One washer is wanted for all the pin ends of a box stacker, 275 pieces a year. It sits under an M10 bolt in the end of a pin and keeps the pin, or what runs on it, from drifting off. Forces along the pins are small.

The ends it must suit:
- pins of 20 mm in plates or claws, some ending just short of the surface and some just proud of it;
- a 25 mm pin with a ball bearing, inner ring 33.6 mm outside, whose outer ring must not be touched; the pin ends 0.5 mm below the ring;
- a 25 mm pin with a steel sleeve 30 mm outside, also 0.5 mm short.

The bolt is locked by a pair of wedge-lock washers, 16.6 mm outside. Air is damp and dusty.

The bearing sets the upper limit on the diameter and the 25 mm bores the lower one. At 32 mm the washer stays inside the 33.6 mm inner ring and still overlaps the bore by 3.5 mm all round. It covers the 30 mm sleeve fully, and on the 20 mm pins the overlap is 6 mm.

The hole is 11 mm, the usual clearance for M10. The thickness is 4 mm. Over a 25 mm bore the washer yields at about 12 kN, and a bolt of grade 8.8 at its usual 50 Nm or so pulls with over 25 kN. So it dishes there even in ordinary tightening, but by only 0.5 mm before it lands on the pin's end, which takes the rest.

S235 is soft enough for the teeth of the wedge-lock washers to bite. A few hundred a year don't pay for a punch, so the washers are laser-cut and zinc plated. No other part of the stacker is cut from 4 mm sheet, so a year's washers are cut together from one piece.

The model, in FreeCAD:

```python
"""End washer."""

import FreeCAD as App
import Part
from FreeCAD import Vector

CLEAR = {4: 4.5, 5: 5.5, 6: 6.6, 8: 9, 10: 11, 12: 13.5, 14: 15.5, 16: 17.5, 20: 22}  # clearance holes
END_WASHER_D, END_WASHER_T = 32, 4


def under(thickness):
    """The underside of a flat piece."""
    return Vector(0, 0, -thickness / 2)


def make_end_washer():
    base = under(END_WASHER_T)
    disc = Part.makeCylinder(END_WASHER_D / 2, END_WASHER_T, base)
    hole = Part.makeCylinder(CLEAR[10] / 2, END_WASHER_T, base)
    return disc.cut(hole)


result = make_end_washer()
Part.show(result)
```
